Between a handcuff and its chain goes a part that lets the cuff turn all round under load. Zero is the case's end face; outward is positive.

The case is assembled in layers around this part. It offers a square passage, 4.3 × 4.3 mm, from 0 to -2.7 mm. Behind it is a pocket to -5.1 mm, 6.7 mm wide one way and a 6.0 mm round trough the other way.

Outside hangs a chain link of 3.0 mm wire with a 3.4 mm weld bead, 5.5 mm wide inside. The link's bearing point may lie at most 15 mm out, for the overall length.

The pull is 2,200 N along the axis, without lasting distortion. It is used outdoors and handled with bare hands. 100,000 a year.

The part is round about its axis, so it is turned from 23MnB4 rod. The eye is then flatted and drilled, and the part hardened to 42 HRC and nickel plated.

A 4 mm neck turns in the passage at 2,200 / 12.6 = 175 MPa. Behind it a 5.7 mm head, 2 mm long, catches all four sides of the square on about 7.2 mm², or 306 MPa. Under the pull, a 7.4 mm collar stays clear of the case.

The eye is 10 mm across and 4.2 mm thick, so it fits inside the link. Its 5 mm hole passes the weld bead and is countersunk so that the wire meets no sharp edge. The link bears 12.9 mm out. The flats run into the collar on 4 mm radii.

The weak direction is sideways: 700 N at the eye gives 700 × 10.4 / 6.28 = 1,160 MPa in the neck, about its yield.

The model, in FreeCAD:

```python
"""Swivel."""

import math

import FreeCAD as App
import Part
from FreeCAD import Vector

EYE_D, EYE_T, EYE_AT, EYE_HOLE, EYE_SINK = 10, 4.2, 10.4, 5, 6.2
COLLAR_D, COLLAR_GAP, COLLAR_ROUND, EYE_BLEND = 7.4, 0.2, 0.8, 4
FLAT_FROM = 6.8
NECK_D, NECK_L, NECK_ROUND = 4, 2.8, 0.2
BUTTON_D, BUTTON_L = 5.7, 2  # the buried head


def line(start, end):
    return Part.LineSegment(Vector(0, *start), Vector(0, *end)).toShape()


def arc(start, end, centre):
    """The shorter arc from start to end about centre."""
    a, b, c = Vector(0, *start), Vector(0, *end), Vector(0, *centre)
    out = (a + b) * 0.5 - c
    middle = c + out * ((a - c).Length / out.Length)
    return Part.Arc(a, middle, b).toShape()


def swivel_profile():
    """Half section, with the blend tangent to both the collar and the eye."""
    reach = EYE_D / 2 + EYE_BLEND
    blend_x = COLLAR_D / 2 + EYE_BLEND
    drop = math.sqrt(reach**2 - blend_x**2)
    share = EYE_D / 2 / reach

    bottom = (0, -NECK_L - BUTTON_L)
    button_low = (BUTTON_D / 2, -NECK_L - BUTTON_L)
    button_high = (BUTTON_D / 2, -NECK_L)
    neck_r = NECK_D / 2
    neck_out = neck_r + NECK_ROUND
    neck_low = (neck_r, -NECK_L + NECK_ROUND)
    neck_high = (neck_r, COLLAR_GAP - NECK_ROUND)
    collar_in = COLLAR_D / 2 - COLLAR_ROUND
    collar_low = (COLLAR_D / 2, COLLAR_GAP + COLLAR_ROUND)
    collar_high = (COLLAR_D / 2, EYE_AT - drop)
    eye_low = (share * blend_x, EYE_AT - share * drop)
    top = (0, EYE_AT + EYE_D / 2)

    return Part.Face(Part.Wire([
        line(bottom, button_low),
        line(button_low, button_high),
        line(button_high, (neck_out, -NECK_L)),
        arc((neck_out, -NECK_L), neck_low, (neck_out, -NECK_L + NECK_ROUND)),
        line(neck_low, neck_high),
        arc(neck_high, (neck_out, COLLAR_GAP), (neck_out, COLLAR_GAP - NECK_ROUND)),
        line((neck_out, COLLAR_GAP), (collar_in, COLLAR_GAP)),
        arc((collar_in, COLLAR_GAP), collar_low, (collar_in, COLLAR_GAP + COLLAR_ROUND)),
        line(collar_low, collar_high),
        arc(collar_high, eye_low, (blend_x, EYE_AT - drop)),
        arc(eye_low, top, (0, EYE_AT)),
        line(top, bottom),
    ]))


swivel = swivel_profile().revolve(Vector(0, 0, 0), Vector(0, 0, 1), 360)

# the eye's flats run out into the collar
for side in (-1, 1):
    near = side * EYE_T / 2
    middle = side * (EYE_T / 2 + EYE_BLEND)
    far = side * (EYE_T / 2 + 2 * EYE_BLEND)
    flat_top = FLAT_FROM + EYE_D
    runout = Part.Arc(
        Vector(-EYE_D, near, FLAT_FROM),
        Vector(-EYE_D, middle, FLAT_FROM - EYE_BLEND),
        Vector(-EYE_D, far, FLAT_FROM),
    ).toShape()
    sides = Part.makePolygon([
        Vector(-EYE_D, far, FLAT_FROM),
        Vector(-EYE_D, far, flat_top),
        Vector(-EYE_D, near, flat_top),
        Vector(-EYE_D, near, FLAT_FROM),
    ])
    flat = Part.Face(Part.Wire([runout] + sides.Edges))
    swivel = swivel.cut(flat.extrude(Vector(2 * EYE_D, 0, 0)))

swivel = swivel.cut(
    Part.makeCylinder(EYE_HOLE / 2, 2 * EYE_T, Vector(0, -EYE_T, EYE_AT), Vector(0, 1, 0))
)
for side in (-1, 1):
    sink = Part.makeCone(
        EYE_SINK / 2, 0, EYE_SINK / 2,
        Vector(0, side * EYE_T / 2, EYE_AT), Vector(0, -side, 0),
    )
    swivel = swivel.cut(sink)

result = swivel
Part.show(result)
```
